Hold one drive motor under the platform of a small laptop-carrying robot. The wheel sits directly on the motor's shaft, so this part carries the wheel's load as well. The datum is the platform's underside and its straight side edge; the part's outer face is level with that edge.

- Motor: 37 mm diameter, axis 27 mm down and square to the edge. Its face has a 12 mm boss, 6 mm high, and six M3 threads on a 31 mm circle, one straight above the axis.
- Platform: M3 bolts 15 and 28 mm in from the edge, 11 mm each side of the axis.
- Wheel: pushes up with as much as 98 N, 27 mm outside the edge. Motor torque peaks at 0.5 N m.
- Room: a rib stands 19 mm from the axis on one side; stay within 48 mm of the underside.
- Quantity: 20 a year.

A plain angle does the job: a foot under the platform and a flange across the motor's face. It is laser-cut from 5052-H32, which bends without cracking, and bent once. The boss hole and screw holes come from the same cut, so they stay true to each other.

The wheel's load bends the flange. At the upper motor screws 30.2 mm of the 37 mm width is left: 98 x 28.5 / (30.2 x 3² / 6) = 62 MPa in 3 mm sheet, with yield at 160 MPa or more. In 2 mm it would be 136 MPa, and much springier.

Only four of the six motor threads are used. The hole above the axis would come within 2.8 mm of the bend, and the one below would break through the flange's end at 44 mm. The boss gets a 12.4 mm hole, which leaves room for paint.

CAD program (build123d, mm):

```python
"""Motor bracket."""

import math
from build123d import *

CLEAR = {2: 2.4, 3: 3.4, 4: 4.5}
DECK_Z = 58  # underside above the floor
SHEET_CORNER = 3
MOTOR_SHEET, MOTOR_BEND_R = 3, 4
SHEET_PLAY = 0.4  # of a boss or bush in its laser-cut, painted hole
TYRE_D = 62
AXLE_Z = TYRE_D / 2
MOTOR_BRACKET = (37, 35, 44)  # width, foot, drop
MOTOR_BRACKET_NOSE = 8
MOTOR_BRACKET_BOLTS = [(x, y) for x in (-11, 11) for y in (15, 28)]
BOSS_D = 12
MOTOR_RING = 31
MOTOR_HOLES = [(MOTOR_RING / 2 * math.cos(math.radians(a)), MOTOR_RING / 2 * math.sin(math.radians(a))) for a in range(30, 360, 60)]
MOTOR_SCREWS = [(x, y) for x, y in MOTOR_HOLES if abs(x) > 1]  # the four at the sides, clear of the bracket's bend
MOTOR_FLANGE = [(0, DECK_Z - AXLE_Z, BOSS_D + SHEET_PLAY), *[(x, DECK_Z - AXLE_Z - y, CLEAR[3]) for x, y in MOTOR_SCREWS]]
size = MOTOR_BRACKET
nose = MOTOR_BRACKET_NOSE
foot_holes = MOTOR_BRACKET_BOLTS
flange_holes = MOTOR_FLANGE
sheet = MOTOR_SHEET
radius = MOTOR_BEND_R

width, foot, drop = size
with BuildPart() as bracket:
    with BuildSketch(Plane.YZ) as section:
        Polygon((0, 0), (0, -drop), (sheet, -drop), (sheet, -sheet), (foot, -sheet), (foot, 0), align=None)
        fillet(section.vertices().sort_by_distance((sheet, -sheet, 0))[0], radius)
        fillet(section.vertices().sort_by_distance((0, 0, 0))[0], radius + sheet)
    extrude(amount=width / 2, both=True)
    fillet(bracket.edges().filter_by(Axis.Y).group_by(Axis.Z)[0], nose)
    fillet(bracket.edges().filter_by(Axis.Z).group_by(Axis.Y)[-1], SHEET_CORNER)
    with BuildSketch():
        with Locations(*foot_holes):
            Circle(CLEAR[3] / 2)
    extrude(amount=-sheet, mode=Mode.SUBTRACT)
    with BuildSketch(Plane.XZ):
        for x, down, d in flange_holes:
            with Locations((x, -down)):
                Circle(d / 2)
    extrude(amount=-sheet, mode=Mode.SUBTRACT)

result = bracket.part
```
